- Keeps a 1.4 g video module seated on its ribs in a toy drone, through bumps and 1 m falls.
- The module's flat metal lid, 14 x 11 mm, faces up. Datum: the centre of that lid.
- A plastic deck closes over it when the craft is assembled. The gap is about 2 mm, and narrows by roughly 0.5 mm over 8 mm towards the nose.
- The deck has a round hollow, 4.6 mm across, centred 1.4 mm towards the nose from the datum.
- Behind the hollow a groove 1.3 mm deep runs across the deck, from 1.8 to 4.6 mm towards the tail from the datum.
- The module gives off 0.8 W, so part of the lid should stay open to the air.
- It must stay put on the lid while the deck is fitted.
- Quantity: 100,000 a year.

A gap that varies calls for something soft, so I use a sponge pad with adhesive on one side. It is 3 mm thick and is squeezed by about a third in the 2 mm gap. The slope then changes the squeeze, but the pad keeps touching everywhere round the hollow. A rigid rib on the deck would rattle or press hard, depending on tolerances.

At 8 x 6 mm it is wider than the 4.6 mm hollow, so it bears on solid deck all round instead of pushing up into the hole. For that its centre goes 2 mm towards the nose from the datum, with the 8 mm side running nose to tail: the pad then reaches at least 0.7 mm past the hollow on every side, and only 0.2 mm over the groove. It covers less than a third of the metal lid, and the rest stays open for cooling.

The shape is a plain rectangle with 1.5 mm corners, die cut from sheet. The rounded corners are less likely to lift or tear when the pad is peeled off its liner.

The model, in CadQuery:

```python
"""Foam pad. Sponge, squeezed by a third under the deck: it holds the video module down.

Drawn unsqueezed, with +X to the nose. The origin is the middle of its sticky underside, 2 mm towards the nose from the centre of the module's lid.
"""

import cadquery as cq

FOAM_SIZE = (8, 6, 3)
FOAM_CORNER = 1.5

result = (
    cq.Workplane("XY")
    .box(*FOAM_SIZE, centered=(True, True, False))
    .edges("|Z")
    .fillet(FOAM_CORNER)
)
```
